The foot closes the bottom of a lifting ram and stands on a ball seat. 800 a year.

From the centre of its underside, z up:
- Below is a hardened spherical washer, 30 mm outside and 17 mm bore. A shoulder screw with 18 mm of M12 thread comes up through it to keep the ram captive.
- At z = 65 the cylinder tube begins, 55 mm outside and 45 mm bore, welded on and concentric.
- The piston comes to rest on the foot at z = 70 when the mast is down.
- Oil enters from one side at z = 44 through a stud adaptor: M14 × 1.5, 12 mm long, with a soft seal that needs a flat face 24 mm across.

The ram carries 11.7 kN. Pressure can surge to 175 bar. Keep within 34 mm of the axis.

Everything here lies on one axis except the port, so the foot is turned from S355 bar, which welds well to the tube.

It is 60 mm in diameter, leaving a ledge of 2.5 mm round the tube for the weld. A spigot 44.8 mm across and 5 mm high centres the tube and is also the piston's stop at z = 70.

For the adaptor's seal a flat is milled 27.5 mm from the axis. On a 60 mm round that gives a face just 24 mm wide. Behind the port a 6 mm drilling meets an 8 mm one from the top.

The M12 thread from below is 24 mm deep, and about 6 mm of solid steel remains between its drill point and the oil. At 11.7 kN the washer presses the underside at 24 MPa, so the face needs no hardening.

CAD program (CadQuery, mm):

```python
"""Ram foot."""

import math
import cadquery as cq

TUBE_D = 55
TUBE_T = 5
FOOT_H = 65
FOOT_PLUG = 5
PORT_H = 44
PORT_THREAD = 14
PORT_STUD = 12
PORT_SEAT = 24
PITCH = {3: 0.5, 4: 0.7, 5: 0.8, 6: 1, 8: 1.25, 10: 1.5, 12: 1.75, 16: 2}
Y = cq.Vector(0, 1, 0)
Z = cq.Vector(0, 0, 1)


def tan(angle):
    return math.tan(math.radians(angle))


def drilled(at, along, d, depth):
    """A blind hole with a drill point, along Y or Z."""
    r = d / 2
    plane = cq.Plane(origin=at, xDir=(1, 0, 0), normal=cq.Vector(1, 0, 0).cross(along))
    return (
        cq.Workplane(plane)
        .polyline([(0, 0), (r, 0), (r, depth), (0, depth + r / tan(59))])
        .close()
        .revolve(360, (0, 0, 0), (0, 1, 0))
    )


def tapped(at, along, screw, length, pitch=0):
    pitch = pitch or PITCH[screw]
    thread = cq.Workplane(cq.Plane(origin=at, xDir=(1, 0, 0), normal=along)).circle(screw / 2).extrude(length)
    return thread.union(drilled(at, along, screw - pitch, length + 3 * pitch))


TUBE_BORE = TUBE_D - 2 * TUBE_T
FOOT_R, RAM_PORT_Y = TUBE_D / 2 + 2.5, TUBE_D / 2
RAM_FOOT_PROFILE = [
    (0, 0),
    (FOOT_R - 1, 0),
    (FOOT_R, 1),
    (FOOT_R, FOOT_H),
    (TUBE_BORE / 2 - 0.1, FOOT_H),
    (TUBE_BORE / 2 - 0.1, FOOT_H + FOOT_PLUG - 1),
    (TUBE_BORE / 2 - 1.1, FOOT_H + FOOT_PLUG),
    (0, FOOT_H + FOOT_PLUG),
]


def make_ram_foot():
    seat = cq.Workplane("XY", origin=(-FOOT_R, RAM_PORT_Y, PORT_H - PORT_SEAT / 2)).box(
        2 * FOOT_R, FOOT_R - RAM_PORT_Y, PORT_SEAT, centered=False
    )
    return (
        cq.Workplane("XZ")
        .polyline(RAM_FOOT_PROFILE)
        .close()
        .revolve(360, (0, 0, 0), (0, 1, 0))
        .cut(seat)
        .cut(tapped((0, 0, 0), Z, 12, 24))
        .cut(drilled((0, 0, FOOT_H + FOOT_PLUG), -Z, 8, FOOT_H + FOOT_PLUG - PORT_H + 3))
        .cut(drilled((0, RAM_PORT_Y, PORT_H), -Y, 6, RAM_PORT_Y - 2))
        .cut(tapped((0, RAM_PORT_Y, PORT_H), -Y, PORT_THREAD, PORT_STUD + 2.5, pitch=1.5))
    )


result = make_ram_foot()
```
